The shoulder and elbow of a robot arm each find home with a slotted optical switch. This part blocks the light on one side of home. One part should serve both joints.

- Seat: a flat hub flange (height 0) with a 22 mm boss in its middle and two opposite M3 threads at radius 14.5 mm.
- Switch: slot 3.1 mm wide, centred on radius 25 mm, with its mouth at height 5 mm and its floor at 12.5 mm. Block it to at least 4 mm past the mouth.
- Angles, anticlockwise from home as seen from the switch: the elbow's threads lie at 135° and 315°, and the dark side runs anticlockwise. The shoulder's lie at 15° and 195°, and the dark side runs clockwise.
- Travel: up to 97° each side of home.
- Cables sweep past, so nothing may stand up more than 130° from home.
- 60 a year, indoors.

The part is a flat ring with an upright curved wall, printed flat in PLA. The ring is 51.5 mm across and 2 mm thick, with a 22.4 mm bore that centres it on the boss.

The wall is 1.5 mm thick on radius 25 mm, which leaves at least 0.5 mm on each side in the slot, its curve included. It ends at height 10.5 mm: 5.5 mm inside the switch and 2 mm short of its floor.

The wall's length lets one part serve both joints. One end is home at the elbow, 135° from a screw. The other end is home at the shoulder, 15° from a screw. Both hold if the wall is 135 - 15 = 120° long. That covers the 97° of travel and stays inside the 130° that the cables leave free.

Thin PLA can let light through, so the part is painted black. Two 3.4 mm holes take the screws.

CAD program (CadQuery, mm):

```python
"""Sensor disc."""

import math
import cadquery as cq

PUSH_FIT = 0.2
M3_HOLE = 3.4
FLAG_T = 1.5  # thickness of the wall that runs through the switch's slot: each end is home for one joint, and the switch tells on which side home lies
FLAT_Y = 34
HUB_FLANGE_T = 5
HUB_D = 22
DISC_T, DISC_FLAG_R, DISC_HOLES_R, DISC_EDGE = 2, 25, 14.5, 49.5
DISC_ARC = 120
DISC_HOLE_ANGLES = (135, 315)


def polar(r, angle):
    return r * math.cos(math.radians(angle)), r * math.sin(math.radians(angle))


DISC_HOLES = [polar(DISC_HOLES_R, a) for a in DISC_HOLE_ANGLES]


def flag(r, z, arc=180):
    """The wall that runs through the switch's slot; it starts on +x and runs anticlockwise."""
    return (
        cq.Workplane("XZ")
        .moveTo(r, sum(z) / 2)
        .rect(FLAG_T, z[1] - z[0])
        .revolve(arc, (0, 0, 0), (0, 1, 0))
    )


result = (
    cq.Workplane("XY")
    .circle(DISC_FLAG_R + FLAG_T / 2)
    .circle(HUB_D / 2 + PUSH_FIT)
    .pushPoints(DISC_HOLES)
    .circle(M3_HOLE / 2)
    .extrude(DISC_T)
    .union(flag(DISC_FLAG_R, (DISC_T, DISC_EDGE - FLAT_Y - HUB_FLANGE_T), DISC_ARC))
)
```
